Each front rotor of our drone tilts on a servo. The servo's spline drives one side of the motor's cage; this arm carries the other side and turns freely.

Take the tilt axis as datum. On the axis is a ball bearing, 3 x 7 x 3 mm, whose inner ring is screwed to the servo. The arm holds the outer ring. Above it a motor plate, 32 mm long fore and aft, stands with its side against the arm's inner face, from 15.5 to 19.5 mm above the axis. It has M2 threads 17.5 mm up, 12.5 mm ahead of and behind the axis.

The cage swings from 10° back to 95° forward, and a nacelle begins 21 mm behind the axis. At full throttle the arm carries 12 N of thrust and 14 N fore and aft from the motor's torque. 6,000 a year.

The loads are small, together about 18 N, but the bearing must sit square and stay tight. Aluminium milled from bar gives a true seat, reamed to 6.99 mm so the outer ring presses in. The arm is 3 mm thick, the same as the bearing, and anodised. The seat is plugged during anodising and stays bare at 6.99 mm: the coat would close it by 0.01 mm or more and pinch the bearing.

Round the bearing the eye has a radius of 7 mm, which leaves 3.5 mm of wall. From there the arm widens to the full 32 mm of the motor plate, so its two M2 screws stand 25 mm apart and resist the motor's torque as a pair. Their holes are 2.2 mm.

The top ends flush with the plate at 19.5 mm. With the cage 10° back, its rear corner reaches 16 cos 10° + 19.5 sin 10° = 19.1 mm behind the axis, 1.9 mm short of the nacelle.

A slot of 12 x 4.5 mm between eye and screws takes out metal that carries little.

CAD program (CadQuery, mm):

```python
"""Idle arm, drawn flat: the tilt axis is z, x runs fore and aft, and y is up."""

import cadquery as cq

SIDES = (1, -1)  # the two ends of the arm, fore and aft
CAGE_L = 32
CAGE_RISE = 15.5
CAGE_PLATE_T = 4
CAGE_ARM_T = 3
CAGE_EYE = 7
CAGE_SCREW_Y = 12.5
BEARING_SEAT = 6.99

top = CAGE_RISE + CAGE_PLATE_T
arm = (
    cq.Workplane("XY")
    .moveTo(CAGE_EYE, 0)
    .lineTo(CAGE_EYE, 6)
    .lineTo(CAGE_L / 2, CAGE_RISE - 1)
    .lineTo(CAGE_L / 2, top)
    .lineTo(-CAGE_L / 2, top)
    .lineTo(-CAGE_L / 2, CAGE_RISE - 1)
    .lineTo(-CAGE_EYE, 6)
    .lineTo(-CAGE_EYE, 0)
    .threePointArc((0, -CAGE_EYE), (CAGE_EYE, 0))
    .close()
    .extrude(CAGE_ARM_T)
)
arm = arm.edges("|Z").filter(lambda e: 1 < e.Center().y < CAGE_RISE).fillet(3)

arm = (
    arm.faces(">Z")
    .workplane(origin=(0, 0, CAGE_ARM_T))
    .hole(BEARING_SEAT)
    .pushPoints([(side * CAGE_SCREW_Y, top - CAGE_PLATE_T / 2) for side in SIDES])
    .hole(2 * 1.1)
    .pushPoints([(0, 11.5)])
    .slot2D(12, 4.5)
    .cutThruAll()
)

result = arm
```
